We need the pin that guides the tail of the rope at the top of a descender. Measure from the rear plate's inner face, forward positive.

The rear plate is 3 mm thick with an 8 mm hole, and the pin must never work loose from it. Up to 4 mm may stand out behind. Rope of up to 13 mm passes at 11 mm, between this pin and a sheave whose rim is 21.3 mm from the pin's axis. It leans on the pin with up to 620 N.

The front plate, 3 mm thick, has its back face at 19 to 19.25 mm. It swings in sideways with a 9.1 mm wide notch that must pass round the pin, and the pin must then keep the plate from bowing forward. Everything gets wet and gritty. Quantity: 20,000 a year.

One turned piece of 304 bar, 12 mm in diameter, does all three jobs: it guides the rope, catches the front plate and fixes itself.

The rope runs in a waist 7.4 mm in diameter and 17 mm long, with R 3 corners. Its end collars keep the rope off the plates, and leave 15.3 mm to the sheave's rim. As a cantilever, it is worst where the 8 mm tail enters the plate: 620 N x 11 mm over 50.3 mm³, or 136 MPa, against about 205 for soft 304.

The front plate's notch slides round a neck of 8.5 mm, with 0.3 mm a side. The neck is 3.6 mm long, so the plate's play fits, and 0.5 mm chamfers lead it in. The 12 mm head overlaps the neck by 1.75 mm a side.

The 8 mm tail is drilled 6 mm and rolled over to 10.5 mm behind the plate. A hollow tail sets at a low force, which spares the waist.

The model, in CadQuery:

```python
"""Top pin."""

from math import radians, tan
import cadquery as cq

SHEET = 3
GAP = 19  # between the plates
PIN_D, PIN_HEAD_H = 12, 2.5
NECK_D, NECK_L, NECK_LEAD, WAIST_D, WAIST_L, WAIST_R = 8.5, 3.6, 0.5, 7.4, 17, 3
TAIL_D, TAIL_BORE, TAIL_BORE_Z, TAIL_HEAD_D, TAIL_HEAD_H = 8, 6, -2.5, 10.5, 1  # hollow, rolled over behind the rear plate
TAIL_HEAD_R, TAIL_MOUTH_R = 0.8, 1
EDGE = 0.4  # chamfer of turned edges

PIN_TOP = GAP + NECK_L + PIN_HEAD_H


def top_pin_body():
    waist_section = (
        cq.Sketch()
        .push([((WAIST_D + PIN_D) / 2, GAP / 2)])
        .rect(PIN_D, WAIST_L)
        .reset()
        .vertices()
        .fillet(WAIST_R)
    )
    waist = cq.Workplane("XZ").placeSketch(waist_section).revolve(360, (0, 0, 0), (0, 1, 0))
    neck = (
        cq.Workplane("XY", origin=(0, 0, GAP))
        .circle(PIN_D)
        .circle(NECK_D / 2)
        .extrude(NECK_L)
    )
    return (
        cq.Workplane("XY")
        .circle(PIN_D / 2)
        .extrude(PIN_TOP)
        .faces(">Z")
        .chamfer(EDGE)
        .cut(waist)
        .cut(neck)
        .edges("%CIRCLE")
        .filter(lambda e: e.radius() > PIN_D / 2 - 0.01 and GAP - 0.01 < e.Center().z < GAP + NECK_L + 0.01)
        .chamfer(NECK_LEAD)
    )


def pin_tail():
    """The top pin's tail, from the shoulder to the bore's mouth; the bore ends in the drill's point."""
    tip = TAIL_BORE_Z + TAIL_BORE / 2 / tan(radians(59))
    end = -SHEET - TAIL_HEAD_H
    return (
        cq.Workplane("XZ")
        .moveTo(0, 0)
        .lineTo(TAIL_D / 2, 0)
        .lineTo(TAIL_D / 2, -SHEET)
        .lineTo(TAIL_HEAD_D / 2, -SHEET)
        .lineTo(TAIL_HEAD_D / 2, end + TAIL_HEAD_R)
        .tangentArcPoint((TAIL_HEAD_D / 2 - TAIL_HEAD_R, end), relative=False)
        .lineTo(TAIL_BORE / 2 + TAIL_MOUTH_R, end)
        .tangentArcPoint((TAIL_BORE / 2, end + TAIL_MOUTH_R), relative=False)
        .lineTo(TAIL_BORE / 2, TAIL_BORE_Z)
        .lineTo(0, tip)
        .close()
        .revolve(360, (0, 0, 0), (0, 1, 0))
    )


result = top_pin_body().union(pin_tail())
```
